- Keeps a loaded tray from being pulled off its rack: it hangs under the tray and catches a fixed rubber buffer.
- Datum: its pivot pin, Ø8; x in the direction the tray is drawn, z up.
- It hangs in a fork with a 12 mm slot, whose roof is at z 13.
- Buffer: Ø30, its middle at z −34. At the end of the draw its face stands at x 26. The steel arm that carries it has a flat leg, level with the buffer's top, which then runs from x 56 to 106.
- Load: a full tray at 0.3 m/s pushes it back with 1.6 kN.
- It must return to work by itself, fold out of the way when a tray is pushed in, and fold under a finger to let an empty tray out. Folded, it must pass over the buffer, whose top is at z −19.
- 1,200 a year, used many times a day.

I want no spring, so weight and load both have to close it. The leg hangs ahead of the pin, and a heel behind the pin rests against the slot's roof. The buffer's push presses the heel harder against it.

The leg's front face is at x 26 and reaches down to z −49, so it covers the buffer's full 30 mm. The push turns it with 1.6 kN × 34 mm = 54 N m. The heel is the weakest place, with just under 60 MPa if only its tip bears.

From the other side the edge of the buffer's arm swings the leg forward and up. From about 54° on the leg clears the buffer's top, and at 60° a slanted shoulder meets the roof. The heel has then come down to z −15, which leaves 4 mm above the buffer.

It is 10 mm S235 plate, laser-cut, with 1 mm of play a side in the slot. The bore is drilled to 8.5 so that it drops freely even when dusty. Tumbling and zinc finish it.

CAD program (build123d, mm):

```python
"""Stop dog. Its weight and the buffer's push both hold its heel against the fork. It folds forward as the tray goes in, or under a finger to take the tray out.
Drawn lying flat, with the origin on the pin's axis: Y here is the brief's z, and the thickness runs along Z."""

import math
from build123d import *

ROLLER_D = 48
OUT_STOP_DROP = 35
TRAY_BUFFER = (30, 30)
DOG_T = 10
DOG_BOSS = 11
DOG_HEEL = 22
DOG_REACH = 26
DOG_TIP = 14
DOG_SWING = 60
DOG_BORE = 8.5
DOG_BACK = 12
DOG_ROOF = 13


def polar(r, angle, centre=(0, 0)):
    return (centre[0] + r * math.cos(math.radians(angle)), centre[1] + r * math.sin(math.radians(angle)))


def holes(points, d):
    with Locations(*points):
        Hole(d / 2)


DOG_DROP = DOG_BACK + DOG_ROOF

tip = DOG_DROP - ROLLER_D / 2 - OUT_STOP_DROP - TRAY_BUFFER[0] / 2
cos, sin = polar(1, DOG_SWING)
shoulder = (DOG_REACH, (DOG_ROOF - DOG_REACH * sin) / cos)  # meets the fork when the dog is folded
heel = [(7 - DOG_HEEL, DOG_ROOF), (-DOG_HEEL, DOG_ROOF), (-DOG_HEEL, DOG_ROOF - 5)]
with BuildPart() as part:
    with BuildSketch():
        with BuildLine():
            boss = CenterArc((0, 0), DOG_BOSS, 35, 55)
            Polyline(boss @ 1, *heel, (-DOG_BOSS, -6), (DOG_REACH - DOG_TIP, tip), (DOG_REACH, tip), shoulder, boss @ 0)
        make_face()
    extrude(amount=DOG_T)
    holes([(0, 0)], DOG_BORE)

result = part.part
```
